On the front of a robot's elbow, a small housing holds the socket into which customers plug their tool's signal cable.

Datum: centre of the mounting face.
- It stands on a 4 mm steel plate with a window of 52 × 92 mm. Four 4.5 mm holes at (±33, ±30) mm are reached from behind the plate.
- Socket: M16 × 1.5 stud, 15 mm long, with a hexagon 20 mm across flats. It faces sideways, along the window's short side, 22 mm above the plate and 16 mm off centre.
- A four-core cable of 5.2 mm comes through the window, and needs room to bend and be wired.
- Knocks, tugs on the plug, oil mist and spray.
- 400 a year.

The socket decides the construction. It needs a wall thick enough to hold an M16 × 1.5 thread against tugs, with no nut inside. Folded sheet can't give that, and 400 a year don't pay for a die-casting mould, so I mill the box from an aluminium block.

It measures 80 × 104 × 48 mm, with a pocket of 52 × 92 mm that matches the window and is 42 mm deep for the wires. The two long walls are therefore 14 mm thick. One takes the socket's thread over its full thickness. Both take the M4 fixing threads, which lie at ±33 mm, in the middle of the wall. End walls and roof are 6 mm, enough against knocks.

Corners of 10 mm in the pocket let a stout cutter reach the floor. The top is flat: a ridge of only 8 mm would serve none of the needs above, make the block 56 mm high instead of 48, and give hoses an edge to catch on. The box is painted.

With its face bare on the plate, the box would let oil mist and spray creep in to the terminals. So it is fitted with an unbroken 2 mm bead of oil-resistant sealant round that face, outside the four screws, and with sealant on the socket's thread. The room behind the plate isn't tight either. Once the cable is wired, a plug of closed-cell nitrile foam, slit for the cable, is therefore pressed into the window. It measures 54 × 94 × 10 mm, so it is squeezed by 1 mm a side. It reaches 6 mm into the box, and leaves 36 mm of depth for the wires.

The part in build123d (millimetres):

```python
"""User box."""

import math
from functools import cache
from typing import NamedTuple
from build123d import *

X, Y, Z, ORIGIN = Vector(1, 0, 0), Vector(0, 1, 0), Vector(0, 0, 1), Vector(0, 0, 0)


class Holes(NamedTuple):
    """Like holes whose mouths open toward up. depth is the full diameter's, tap the thread's length, sink a counterbore (d, depth), fine a fine pitch."""
    name: str
    at: list
    up: Vector
    d: float
    depth: float
    tap: float = 0
    sink: tuple = None
    ream: bool = False
    fine: float = 0

    @property
    def pitch(self):
        return self.fine or PITCH[self.d]


def on(at, up, turn=0):
    """The plane at a point, facing up, turned about up."""
    across = Y if abs(up.X) > 0.99 else (X - up * up.X).normalized()
    return Plane(Vector(at), across.rotate(Axis(ORIGIN, up), turn), up)


def steps(start, *lengths):
    """The (d, z) corners of a stepped diameter, from its start and each (d, end)."""
    starts = [start, *(end for _, end in lengths)]
    return [corner for (d, end), z in zip(lengths, starts) for corner in ((d, z), (d, end))]


def tapped(name, at, up, d, length, fine=0):
    """Tapped holes, drilled three pitches deeper than their thread."""
    return Holes(name, [Vector(p) for p in at], up, d, length + 3 * (fine or PITCH[d]), length, fine=fine)


PITCH = {3: 0.5, 4: 0.7, 5: 0.8, 6: 1, 8: 1.25, 10: 1.5, 12: 1.75, 16: 2, 20: 2.5, 24: 2}
DRILL_POINT = 118
STOCK = 3
USER_BOX = (80, 104, 48)
USER_ROOM = (52, 92, 42)
USER_BOX_SCREWS = [(u, v) for u in (-33, 33) for v in (-30, 30)]
USER_BOX_HOLES = [tapped("plate", USER_BOX_SCREWS, -Z, 4, 10), tapped("socket", [(USER_BOX[0] / 2, 16, 22)], X, 16, 18, fine=1.5)]


def outline(plane, corners):
    """A polygon whose corners are (u, v) or (u, v, radius)."""
    turning = sum(a[0] * b[1] - a[1] * b[0] for a, b in zip(corners, [*corners[1:], corners[0]]))
    with BuildSketch(plane) as sketch:
        Polygon(*[c[:2] for c in corners][::1 if turning > 0 else -1], align=None)
        for u, v, radius in (c for c in corners if len(c) == 3):
            fillet(sketch.vertices().sort_by_distance((u, v, 0))[0], radius)
    return sketch.sketch


def oblongs(plane, width, length, radius, *centres):
    with BuildSketch(plane) as sketch:
        with Locations(*(centres or [(0, 0)])):
            RectangleRounded(width, length, radius)
    return sketch.sketch


def spun(corners, plane=Plane.XY, mode=Mode.ADD):
    """Revolves a closed section of (d, z) or (d, z, fillet) corners about the plane's normal."""
    section = Plane(plane.origin, plane.x_dir, -plane.y_dir)
    revolve(outline(section, [(c[0] / 2, *c[1:]) for c in corners]), Axis(plane.origin, plane.z_dir), mode=mode)


def drill_size(holes):
    return round((holes.d - holes.pitch) * 10 + 0.01) / 10 if holes.tap else round(2 * holes.d) / 2 - 0.25 if holes.ream else holes.d


def drill_depth(holes):
    return holes.depth + 0.5 * holes.ream


@cache
def hole_shape(holes):
    """One hole, with its mouth at the origin, down to the drill's point."""
    drill, depth = drill_size(holes), drill_depth(holes)
    widths = [holes.sink] if holes.sink else []
    widths += [(holes.d, holes.tap or holes.depth)] if drill != holes.d else []
    with BuildPart() as hole:
        spun([(0, STOCK), *steps(STOCK, *((d, -z) for d, z in widths), (drill, -depth)), (0, -depth - drill / 2 / math.tan(math.radians(DRILL_POINT / 2)))])
    return hole.part


def drilled(*groups):
    add([on(at, holes.up).location * hole_shape(holes._replace(name="", at=None, up=None)) for holes in groups for at in holes.at], mode=Mode.SUBTRACT)


# Fitted with sealant round the face at z = 0 and on the socket's thread, and with a foam plug in the window; none of these is drawn
width, length, height = USER_BOX
with BuildPart() as box:
    extrude(oblongs(Plane.XY, width, length, 3), height)
    extrude(oblongs(Plane.XY, *USER_ROOM[:2], 10), USER_ROOM[2], mode=Mode.SUBTRACT)
    drilled(*USER_BOX_HOLES)

result = box.part
```
